This part closes the underside of the electronics box on a gas chromatograph's sample changer, keeping fingers and splashes off the circuit board. The box is an aluminium casting, open below.

Measure x and y from the changer's turning axis, and heights from the box's lower edge. Between its walls the opening runs from x = −12.5 to 126.5 and y = −107 to 135 mm, less the corner x < 18.5, y > 122.5. A round bay of 53.5 mm radius about the axis adds to it. Five bosses end 3.6 mm up, at (−3, −98), (117, −98), (117, 20), (−3, 113) and (−44, 0), with 2.6 mm pilot holes 9.5 mm deep. Nothing may stand below the lower edge.

It carries only its own weight and is wiped with 70% ethanol. Keep it light, as the changer may weigh 3.5 kg in all. We need 3,000 a year.

The plate lies flat on five bosses and carries nothing, so a flat blank is enough. Laser cutting needs no press tool for 3,000 a year, and galvanised steel DX51D needs no further coating.

The thickness follows from the 3.6 mm under the bosses. A 1 mm sheet and a 2.4 mm screw head take 3.4 mm, so the heads stay inside the box. With 1.5 mm sheet they would stand 0.3 mm proud. The mass is about 35,800 mm² × 1 mm × 0.00785 g/mm³ = 280 g.

The outline follows the opening, round bay included, with about 0.7 mm of play to the walls, so that the plate drops in although cast walls vary. Five 3.4 mm holes leave 0.25 mm a side round 2.9 mm thread-forming screws, which takes up errors in the bosses' positions. The hole centres lie at least 8 mm from the edge.

The part in OpenSCAD (millimetres):

```openscad
// Bottom plate. x and y run from the turning axis; z = 0 is the plate's underside, 2.6 mm above the box's lower edge.

$fn = 96;

FRAME_T = 3;
NEAR = -109.5;
FAR = 137.5;
BOX_X = 129;
LEG_X = 211;
BOX_PLAN = [[-15, NEAR], [LEG_X + 6, NEAR], [LEG_X, FAR], [16, FAR], [16, 125], [-15, 125]];
WELL_D = 112;
PLATE_T = 1;
PLATE_SCREWS = [[-3, -98], [117, -98], [117, 20], [-3, 113], [-44, 0]];
eps = 0.01;

module rect(u0, u1, v0, v1) {
    translate([u0, v0]) square([u1 - u0, v1 - v0]);
}

module discs(spots, d) {
    for (spot = spots) translate(spot) circle(d = d);
}

// Rounds the outer and the inner corners.
module rounded(r) {
    offset(r = r) offset(delta = -r)
        offset(r = -r) offset(delta = r)
            children();
}

module box_plan(inset) {
    rounded(2) {
        offset(delta = -inset) polygon(BOX_PLAN);
        circle(WELL_D / 2 - inset, $fn = 192);
    }
}

difference() {
    linear_extrude(PLATE_T)
        intersection() {
            box_plan(FRAME_T + 0.2);
            rect(-99, BOX_X - FRAME_T - 0.2, -199, 199);
        }
    translate([0, 0, -eps])
        linear_extrude(PLATE_T + 2 * eps)
            discs(PLATE_SCREWS, 3.4);
}
```
